Each removable wing of a 75 kg aircraft hangs on a large main tube. A second member behind it runs through the fuselage into both wings and stops them from twisting. Design that second member. All distances are from the aircraft's middle.

- Fuselage: 3 mm plates with 20.3 mm bores, outer faces at ±164.4.
- Wings: plywood ribs 12 mm thick with 20.3 mm bores, centred at ±185 and ±255. The next rib starts at 458.
- The wings slide on by hand and are held by M5 screws at each of those ribs. The screws enter from above, leaning 14.2° aft.
- A bracket at 148.4 on the left holds the member against sliding and turning, with one upright M4 screw.
- Load: 2.5 kN up or down at each wing.
- Rigged outdoors; 12 a year.

If both ribs share the load, it acts 57 mm outside the fuselage plate: 2,500 × 57 = 142 N·m. A 20 × 2.5 mm tube, less its M4 hole, has a section modulus of about 425 mm³. That gives 335 MPa, too much for 6061-T6, so I choose 7075-T6. Drawn tube needs only sawing to length, chamfering, drilling and tapping.

It is 550 mm long, so each end stands 14 mm past the outer rib. A 1 mm chamfer helps it find the bores. With 20 mm outside, it slides with 0.3 mm of play.

The screws thread straight into the tube, so nothing loose has to be held inside the wing. A 2.5 mm wall gives M5 about three turns. Each thread pierces one wall only. The M4 thread is turned 14.2° from the M5 row, which puts the row square to its leaning screws.

The part in CadQuery (millimetres):

```python
"""Rear tube. Z runs to the left from the aircraft's middle; Y points up along the M5 screws, so it leans 14.2° aft of upright."""

from math import atan2, cos, degrees, radians, sin
import cadquery as cq

THIN = 0.61
PLATE = 3.04
HALF = 165
INSIDE = HALF - THIN
HINGE = 320
WING_ARCS = [(550, 22), (270, 16), (63, 30), (16, 98), (62, 24), (295, 10)]  # radius and turn, from the top round the nose
REAR_TUBE, REAR_TUBE_D, REAR_TUBE_WALL, REAR_TUBE_REACH = (255, 27), 20, 2.5, 275
TUBE_LEAD_IN = 1
STOP_SCREW = 13
ROOT_RIBS = (185, 255)
SURFACES = {"Flap": (17.5, 10)}  # nose radius and wedge angle


def polar(length, angle):
    return cq.Vector(length * cos(radians(angle)), length * sin(radians(angle)))


def top_arc_center():
    """The centre of the wing's top arc, placed so that the outline ends on the flat underside at Y = 0."""
    radius, wedge = SURFACES["Flap"]
    heading = 180 - 2 * wedge
    shoulder = cq.Vector(HINGE, radius) + polar(radius, 90 - 2 * wedge)
    at, way = shoulder, heading
    for k, (r, turn) in enumerate(WING_ARCS):
        if k:
            at += polar(1, way)  # a 1 mm flat between arcs
        at += polar(r, way + 90) + polar(r, way + turn - 90)
        way += turn
    rise = -at.y / sin(radians(heading))
    return shoulder + polar(rise, heading) + polar(WING_ARCS[0][0], heading + 90)


LOCK_WAY = cq.Vector(*REAR_TUBE) - top_arc_center()  # square to the skin
LOCK_TURN = degrees(atan2(LOCK_WAY.y, LOCK_WAY.x)) - 90
STOP_X = INSIDE - PLATE - STOP_SCREW


def cross_tube(d, wall, reach, turn):
    cross = (
        cq.Workplane("XY", origin=(0, 0, -reach))
        .circle(d / 2)
        .circle(d / 2 - wall)
        .extrude(2 * reach)
        .faces("|Z")
        .edges(cq.selectors.RadiusNthSelector(-1))
        .chamfer(TUBE_LEAD_IN)
    )
    rib_holes = (
        cq.Workplane("XZ", origin=(0, d / 2 + 6, 0))
        .pushPoints([(0, k * z) for z in ROOT_RIBS for k in (-1, 1)])
        .circle(5 / 2)
        .extrude(12)
    )
    way = polar(1, 90 - turn)
    start = way * (d / 2 - 6) + cq.Vector(0, 0, STOP_X)
    stop_hole = (
        cq.Workplane(cq.Plane(origin=start, xDir=(0, 0, 1), normal=way))
        .circle(4 / 2)
        .extrude(12)
    )
    return cross.cut(rib_holes).cut(stop_hole)


result = cross_tube(REAR_TUBE_D, REAR_TUBE_WALL, REAR_TUBE_REACH, LOCK_TURN)
```
